At the back of a benchtop centrifuge, one earthed bracket holds the mains inlet, carries the lid's hinge and stops the lid at 92°. Sizes are in mm from the centre line (x), the outer face of the inlet's panel (y, forward) and the base plate (z): the inlet snaps into a 2 mm panel through an opening of 27.5 × 40 centred at z 25 and reaches 28 inward, M3 screws rise through the plate at x ±28.5, y 6 and 19, and a 4.95 hinge pin crosses at y 7, z 57, where 10 mm friction washers press inward with 230 N each at x ±31.9. The open lid's right arm then comes down on an edge, x 33.1 to 42.3, that lies 5.6 below the pin's axis and 9.6 behind it, and the housing's notch, 87 wide and ending at y 19, has to be closed behind the bracket; 3,000 are needed a year.

Panel, hinge lugs, lid stop and closing wall have to stand in fixed relation to each other, so they are one die casting in A380, open toward the inside for the inlet.

The panel is cast 1.8 mm thick; two powder coats of 0.07 mm bring it to 1.94 mm, which suits snaps made for 2 mm. The foot has to stay bare, so it is milled after coating: the bracket is earthed through the base plate. The opening has its exact size at the inner face, where the snaps catch, and widens outward for draft.

The lugs' outer faces are milled 63.8 mm apart, and both bores are reamed in one pass so that the pin runs straight. Below the left lug, a 2.5 mm side wall alone would take a washer's push at 230 × 8 × 6 / (24 × 2.5²) = 74 MPa, against a yield near 160 MPa. Below the right lug the hollow of the lid's stop opens that wall, and the roof, 2.4 mm at its thinnest, alone would take the push at 230 × 8 × 6 / (24 × 2.4²) = 80 MPa.

The back wall is 92 mm wide and overlaps the notch by 2.5 mm on each side. One block beside the right lug stops the lid's arm.

The model, in FreeCAD:

```python
"""Rear bracket. The origin is the rotor's axis on the bench: the outer face of the inlet's panel lies at y -122, the top of the base plate at z 27.5."""

import FreeCAD as App
import Part
from FreeCAD import Vector
from math import cos, radians, sin, tan

WALL, DRAFT = 2.5, 1
LID_OPEN = 92
LINER_Z = 94.3
HINGE_Y = -115
HINGE_Z = 84.5
PIN_D = 5
PIN_L = 84
HUB_R = 5
LUG_FACE = 31.9
FACE_Y, BACK_Y, BRACKET_W, BRACKET_TOP, LUG_W, LUG_TOP = -122, -98, 64.6, 78.5, 7, 90
FACE_T = 1.8  # with its powder coat, the 2 mm panel that the inlet snaps into
BLOCK_Y, BLOCK_W, BLOCK_FOOT, BRACKET_TAP = -126, 6.5, 57, 10.5
BRACKET_SCREWS, SUNK_SCREWS = [(-28.5, -116), (28.5, -116)], [(-28.5, -103), (28.5, -103)]
INLET_Z = 52.5
INLET_CUT = (27.5, 40)
PLATE_TOP = 27.5


def rounded(points, radius, inset=0):
    """A closed wire through flat points, its corners rounded, then moved inward by inset."""
    ring = list(zip(points[-1:] + points[:-1], points, points[1:] + points[:1]))
    normal = Vector()
    for before, corner, after in ring:
        normal = normal + before.cross(corner)
    arcs = []
    for before, corner, after in ring:
        u, v = (before - corner).normalize(), (after - corner).normalize()
        middle, angle = (u + v).normalize(), u.getAngle(v) / 2
        center = corner + middle * (radius / sin(angle))
        convex = v.cross(u).dot(normal) > 0
        r = radius - inset if convex else radius + inset
        start, end = [center + (corner + d * (radius / tan(angle)) - center) * (r / radius) for d in (u, v)]
        arcs.append(Part.Arc(start, center - middle * r, end))
    edges = []
    for arc, following in zip(arcs, arcs[1:] + arcs[:1]):
        edges.append(arc.toShape())
        edges.append(Part.LineSegment(arc.EndPoint, following.StartPoint).toShape())
    return Part.Wire(edges)


def rear_extrude(points, y, taper=DRAFT, radius=1, start=BACK_Y):
    """An outline in x and z, drawn from start, by default the bracket's back, toward the rear as far as y."""
    outline = rounded([Vector(x, start, z) for x, z in points], radius)
    end = rounded([Vector(x, y, z) for x, z in points], radius, (start - y) * tan(radians(taper)))
    return Part.makeLoft([outline, end], True, True)


def span(x0, x1, z0, z1):
    return (x0, z0), (x1, z0), (x1, z1), (x0, z1)


def bracket_casting():
    half, foot = BRACKET_W / 2 + 0.3, PLATE_TOP - 0.7  # the foot is milled flat
    stop = HINGE_Z + (LINER_Z - HINGE_Z) * cos(radians(LID_OPEN)) - (HUB_R + 0.25) * sin(radians(LID_OPEN))
    bracket = rear_extrude(span(-half, half, foot, BRACKET_TOP + 0.4), FACE_Y)
    bracket = bracket.fuse(rear_extrude(span(-46, 46, foot, LUG_TOP), BACK_Y - WALL, 3))  # back wall
    flank = [(FACE_Y, 0), (0, 0), (0, LUG_TOP + 1.7), (FACE_Y, LUG_TOP - 0.6)]
    flank = Part.Face(rounded([Vector(-half - 1, y, z) for y, z in flank], HUB_R)).extrude(Vector(2 * half + 2, 0, 0))
    for side in (-1, 1):
        bracket = bracket.fuse(rear_extrude(span(side * 43.5, side * 46, foot, BRACKET_TOP), -106.5, 2, 0.6))  # flanks and sills of the two pockets
        bracket = bracket.fuse(rear_extrude(span(side * 30, side * 46, foot, PLATE_TOP + WALL), -106.5, 2, 0.6))
        lug = rear_extrude(span(side * (half - LUG_W - 0.6), side * half, BRACKET_TOP - 2, LUG_TOP), FACE_Y, radius=0.8)
        bracket = bracket.fuse(lug.common(flank))
    bracket = bracket.fuse(rear_extrude(span(half - 1, half + BLOCK_W + 1, BLOCK_FOOT, stop + (BACK_Y - BLOCK_Y - 1) * tan(radians(DRAFT))), BLOCK_Y, radius=0.8))  # the lid's stop
    bracket = bracket.removeSplitter()
    inner, corner = half - WALL, half - 8
    hollow = [(corner - 0.5, foot + 3.2), (corner, foot + 9), (inner, foot + 9.5), (inner, BRACKET_TOP - 2)]
    bracket = bracket.cut(rear_extrude(hollow + [(-x, z) for x, z in hollow[::-1]], FACE_Y + FACE_T, 2, 1.5))
    bracket = bracket.cut(rear_extrude(span(inner - 4, half + BLOCK_W - 1.2, BLOCK_FOOT + WALL, BRACKET_TOP - 2.5), FACE_Y + FACE_T, 2, 1.2))
    # the inlet's cut-out has its size where the snaps catch, and widens outward
    width, height = INLET_CUT
    inlet = span(-width / 2, width / 2, INLET_Z - height / 2, INLET_Z + height / 2)
    return bracket.cut(rear_extrude(inlet, FACE_Y, -3, 1.5, start=FACE_Y + FACE_T))


LUG_FACE_Y, LUG_FACE_Z, LUG_CUTTER = HINGE_Y + 5.5, HINGE_Z - 5.2, 6.35  # where the lugs' milled faces end

bracket = bracket_casting()
bracket = bracket.cut(Part.makeBox(100, 40, 10, Vector(-50, BLOCK_Y - 4, PLATE_TOP - 10)))
for side in (-1, 1):
    x, r = side * (LUG_FACE + LUG_CUTTER / 2), LUG_CUTTER / 2
    end = Part.Arc(
        Vector(x + r, LUG_FACE_Y, LUG_FACE_Z),
        Vector(x, LUG_FACE_Y + r, LUG_FACE_Z),
        Vector(x - r, LUG_FACE_Y, LUG_FACE_Z),
    )
    sides = Part.makePolygon([
        Vector(x - r, LUG_FACE_Y, LUG_FACE_Z),
        Vector(x - r, LUG_FACE_Y - 20, LUG_FACE_Z),
        Vector(x + r, LUG_FACE_Y - 20, LUG_FACE_Z),
        Vector(x + r, LUG_FACE_Y, LUG_FACE_Z),
    ])
    slot = Part.Face(Part.Wire([end.toShape()] + sides.Edges))
    bracket = bracket.cut(slot.extrude(Vector(0, 0, 12)))
for x, y in BRACKET_SCREWS + SUNK_SCREWS:
    bracket = bracket.cut(Part.makeCylinder(1.5, BRACKET_TAP, Vector(x, y, PLATE_TOP)))
bracket = bracket.cut(Part.makeCylinder(PIN_D / 2, PIN_L, Vector(-PIN_L / 2, HINGE_Y, HINGE_Z), Vector(1, 0, 0)))

result = bracket.removeSplitter()
Part.show(result)
```
